A disruptor's 30 mm barrel lies in a half-round seat on a robot's head. Design what closes over it.

Take the barrel's axis as datum. The seat's flat top is 0.5 mm below it, 60 mm wide and 38 mm long, with four M4 threads at 24 mm along and 46 mm across, 10 mm deep. The screws are M4 x 25 cap screws.

An aiming laser stands on top, in line with the barrel. Its foot is 14 mm long and 36 mm wide, with two holes for M3 x 8 screws, 28 mm apart across the barrel; the foot is 3 mm thick.

The barrel must not slide under a knock of 130 N. In the field the technician slackens the screws, slides the tool in from behind and tightens them again, in gloves and perhaps in rain. This part stays on meanwhile. Twenty a year.

The cap stays on with its screws slack, so it only has to open a little and then grip evenly. A solid block of 6061 does that without flexing. It matches the seat, 60 x 38 mm, and carries the other half of the 30 mm bore. Its lower face stays 0.5 mm above the axis; with the seat's 0.5 mm this leaves 1 mm to close on the barrel.

The top lies 26 mm above the axis. That leaves 11 mm over the barrel and a flat for the laser, whose two M3 threads, 7 mm deep, end in solid metal above the bore.

The screw heads sink into 8 mm counterbores, 8 mm deep, where they don't snag. An M4 x 25 then reaches 6.5 mm into the seat's thread. Against 130 N at a friction of 0.2, each screw needs to pull only about 80 N, so a hand key is enough.

The profile is milled from the end, the holes from above.

The part in CadQuery (millimetres):

```python
"""Barrel clamp cap."""

import cadquery as cq

PITCH = {3: 0.5, 4: 0.7, 5: 0.8, 6: 1.0, 8: 1.25, 14: 2.0}  # ISO 261, coarse
CLEAR = {3: 3.4, 4: 4.5, 5: 5.5, 6: 6.6, 8: 9.0}  # ISO 273, medium
TABLE = (62, 48, 12)
UPRIGHT_T = 6
CLAMP_L = 38
CLAMP_TOP = 270
CLAMP_PITCH = (24, 46)
CLAMP_GAP = 1
BARREL_Z = 244
BARREL_D = 30
LASER_PITCH = 28


def tapped(points, size, depth):
    """A blind thread, with its tapping hole two pitches deeper."""
    return points.cboreHole(tap_drill(size), size, depth, depth + 2 * PITCH[size])


def tap_drill(size):
    return {8: 6.8}.get(size, size - PITCH[size])


CLAMP_W = TABLE[1] + 2 * UPRIGHT_T
CLAMP_HEAD_Z = CLAMP_TOP - BARREL_Z - 8

top = CLAMP_TOP - BARREL_Z
barrel = cq.Workplane("YZ").circle(BARREL_D / 2).extrude(CLAMP_L / 2, both=True)
cap = (
    cq.Workplane("XY", origin=(0, 0, CLAMP_GAP / 2))
    .box(CLAMP_L, CLAMP_W, top - CLAMP_GAP / 2, centered=(True, True, False))
    .edges("|X and >Z")
    .fillet(2)
    .cut(barrel)
    .faces(">Z")
    .workplane(origin=(0, 0, top))
    .rarray(*CLAMP_PITCH, 2, 2)
    .cboreHole(CLEAR[4], 8, top - CLAMP_HEAD_Z)
)
cap = tapped(
    cap.faces(">Z")
    .workplane(origin=(0, 0, top))
    .pushPoints([(0, LASER_PITCH / 2), (0, -LASER_PITCH / 2)]),
    3,
    7,
)

result = cap
```
